A small camera pivots on two M2 screws, one on each side, and this part keeps the vibration of four motors from reaching it through them. It sits in a 4.7 mm round hole in a wall 1.5 mm thick. The camera's flank is 1.25 mm from the wall's inner face, and the screw passes through the hole's axis from outside. The nearest edge of the deck is 5.6 mm from that axis on the inner side. The part goes in by thumb, without tools, and must stay in place while the camera is off. In a hard landing it carries 0.5 N. Flying is outdoors and in halls; 1,000 are needed a year.

Neither screw nor camera may touch the wall, so the part is a grommet with something soft on both paths. TPU of 95 Shore A gives under a thumb and springs back.

Inside, a cushion 9.6 mm across and 1.25 mm thick fills the gap to the camera and stays 0.8 mm clear of the deck. The waist is 4.8 mm in the 4.7 mm hole, so it has no play. Outside, a 5.3 mm lip laps the hole by 0.3 mm all round and holds the part while the camera is off. The lip's edge is a cone that starts at 4.5 mm, inside the hole, so it finds its own way through. The 1.8 mm bore grips the M2 screw.

It is injection moulded, with the parting at the back of the cushion. The lip stands only 0.25 mm proud of the waist and strips out of the mould without slides. Both faces carry fine rings, 0.1 mm deep.

CAD program (FreeCAD, mm):

```python
"""Round damper. z = 0 is the camera's flank, 1.25 mm from the wall's inner face; z points out through the hole."""

import FreeCAD as App
import Part
from FreeCAD import Vector

SIDE_T = 1.5
CUSHION_T = 1.25
SEAT_D = 4.7  # the hole in the wall: the lip snaps through it by thumb
WAIST_SQUEEZE = 0.1  # how much thicker the waist is than its seat
LIP_D, LIP_T = 5.3, 1
LIP_LEAD, LIP_LEAD_L = 0.4, 0.7  # the lip's edge is a cone that starts inside the seat
ROUND_CUSHION_D = 9.6
CUSHION_R = 0.9
DAMPER_BORE = 1.8  # grips the camera's M2 screw
LIP_RINGS, CUSHION_RINGS, RING_W, RING_DEPTH = (4,), (4, 5.5, 7), 0.25, 0.1  # diameters of the fine rings on both faces

z = CUSHION_T + SIDE_T + LIP_T

cushion = Part.makeCylinder(ROUND_CUSHION_D / 2, CUSHION_T)
cushion = cushion.makeFillet(CUSHION_R, [e for e in cushion.Edges if e.CenterOfMass.z < 0.01])
waist = Part.makeCylinder((SEAT_D + WAIST_SQUEEZE) / 2, SIDE_T, Vector(0, 0, CUSHION_T))
lip = Part.makeCylinder(LIP_D / 2, LIP_T - LIP_LEAD_L, Vector(0, 0, CUSHION_T + SIDE_T))
lead = Part.makeCone(LIP_D / 2, LIP_D / 2 - LIP_LEAD, LIP_LEAD_L, Vector(0, 0, z - LIP_LEAD_L))
grommet = cushion.multiFuse([waist, lip, lead]).removeSplitter()

grommet = grommet.cut(Part.makeCylinder(DAMPER_BORE / 2, z))
for face, rings in ((0, CUSHION_RINGS), (z - RING_DEPTH, LIP_RINGS)):
    for d in rings:
        outer = Part.makeCylinder((d + RING_W) / 2, RING_DEPTH, Vector(0, 0, face))
        inner = Part.makeCylinder((d - RING_W) / 2, RING_DEPTH, Vector(0, 0, face))
        grommet = grommet.cut(outer.cut(inner))

result = grommet
Part.show(result)
```
